Keeps the body of a shaft-mounted encoder from turning. The datum is the shaft's axis.
- Encoder: 40 across, two M3 threads at (0, ±15.5) in its front face.
- The encoder's rotating hub, 18 across, starts flush with that face. The 12 mm shaft end passes through the middle.
- Fixed posts: two M3 threads at (-32.5, ±14.5); their ends lie 0.4 in front of the encoder's face.
- Movement to allow: about 0.2 along the axis as the motor warms, and a few hundredths of runout.
- The angle must stay put: any twist is a position error. Drag of the encoder's bearings is around 0.01 N·m.
- Surroundings: dry, closed room of 90 diameter, warm.
- Number a year: 1,500.

The arm must be stiff round the axis and soft along it. One straight leg, set along the tangent, does that.

It is cut by laser from hard 301 strip, 0.4 thick to fill the step between posts and encoder, then tumbled to take off the burr. A ring of 40 with a 22 mm hole screws to the encoder and clears the hub by 2. A pad 8 wide joins the two posts. Between them runs the leg, 2 wide and about 21.5 long, 24.5 from the axis.

Along its length the leg has 185,000 x 0.8 / 21.5 = 6,900 N/mm. The drag of 10 N·mm pulls it with 0.4 N, which turns the encoder by about half an arc second. Across its thickness it has only about 2.4 N/mm, so 0.2 of growth loads the encoder's bearings with 0.5 N. Runout along the leg does turn the encoder, 0.4 mrad for each 0.01. A runout of 0.03 would make that 1.2 mrad, or 4 arc minutes, in every turn, so the hub is trued on the shaft end with a dial gauge, to 0.01, as its screw is tightened and before the arm is screwed to the posts. For this the shaft's designer is asked for an end of 11.98, +0/-0.01, that runs out by 0.03 at most. In the hub's bore of 12 it has 0.02 of play, so the hub can shift by 0.01, which takes 0.02 off the runout. That still leaves 0.4 mrad, or 1.4 arc minutes, in every turn. One leg can't take it out, and the lead engineer must say whether the drive can bear it.

CAD program (CadQuery, mm):

```python
"""Torque arm."""

import cadquery as cq

THREADS = {3: (0.5, 2.5, 3.4), 4: (0.7, 3.3, 4.5), 5: (0.8, 4.2, 5.5), 8: (1.25, 6.8, 9), 12: (1.75, 10.2, 13)}  # pitch, tap drill, clearance
ARM_T = 0.4
ARM_EYE = (-32.5, 14.5)
ARM_PAD = 8
ARM_BORE = 22
LEG_X, LEG_W, LEG_FROM, LEG_TO = -24.5, 2, -8, 13.5  # its one leg: stiff along its length, soft across it and along the axis
ENCODER_D = 40
ENCODER_SCREW = 15.5


def torque_arm():
    """A ring for the encoder and a pad for the posts, joined by one tangential leg."""
    left, right, low, top = LEG_X - LEG_W / 2, LEG_X + LEG_W / 2, LEG_FROM - ARM_PAD, ARM_EYE[1] + ARM_PAD / 2
    ring = cq.Workplane("XY").circle(ENCODER_D / 2).extrude(ARM_T)
    pad = cq.Workplane("XY").center(ARM_EYE[0], 0).slot2D(2 * ARM_EYE[1] + ARM_PAD, ARM_PAD, 90).extrude(ARM_T)
    leg = (
        cq.Workplane("XY")
        .polyline([(left, low), (0, low), (0, LEG_FROM), (right, LEG_FROM), (right, top), (ARM_EYE[0], top), (ARM_EYE[0], LEG_TO), (left, LEG_TO)])
        .close()
        .extrude(ARM_T)
    )
    return (
        ring.union(pad)
        .union(leg)
        .edges("|Z")
        .filter(lambda e: ARM_EYE[0] + 1 < e.Center().x < -1 and abs(e.Center().y + ARM_EYE[1]) > 0.1)
        .fillet(1)
        .circle(ARM_BORE / 2)
        .cutThruAll()
        .pushPoints([ARM_EYE, (ARM_EYE[0], -ARM_EYE[1]), (0, ENCODER_SCREW), (0, -ENCODER_SCREW)])
        .circle(THREADS[3][2] / 2)
        .cutThruAll()
    )


# the bore and the screw holes are cut from the XY plane
def cut_holes(body):
    """The encoder's bore, the post holes and the encoder's screw holes."""
    tools = (
        cq.Workplane("XY")
        .pushPoints([ARM_EYE, (ARM_EYE[0], -ARM_EYE[1]), (0, ENCODER_SCREW), (0, -ENCODER_SCREW)])
        .circle(THREADS[3][2] / 2)
        .extrude(ARM_T)
    )
    bore = cq.Workplane("XY").circle(ARM_BORE / 2).extrude(ARM_T)
    return body.cut(bore).cut(tools)


def torque_arm_blank():
    """A ring for the encoder and a pad for the posts, joined by one tangential leg."""
    left, right, low, top = LEG_X - LEG_W / 2, LEG_X + LEG_W / 2, LEG_FROM - ARM_PAD, ARM_EYE[1] + ARM_PAD / 2
    ring = cq.Workplane("XY").circle(ENCODER_D / 2).extrude(ARM_T)
    pad = cq.Workplane("XY").center(ARM_EYE[0], 0).slot2D(2 * ARM_EYE[1] + ARM_PAD, ARM_PAD, 90).extrude(ARM_T)
    leg = (
        cq.Workplane("XY")
        .polyline([(left, low), (0, low), (0, LEG_FROM), (right, LEG_FROM), (right, top), (ARM_EYE[0], top), (ARM_EYE[0], LEG_TO), (left, LEG_TO)])
        .close()
        .extrude(ARM_T)
    )
    return (
        ring.union(pad)
        .union(leg)
        .edges("|Z")
        .filter(lambda e: ARM_EYE[0] + 1 < e.Center().x < -1 and abs(e.Center().y + ARM_EYE[1]) > 0.1)
        .fillet(1)
    )


result = cut_holes(torque_arm_blank())
```
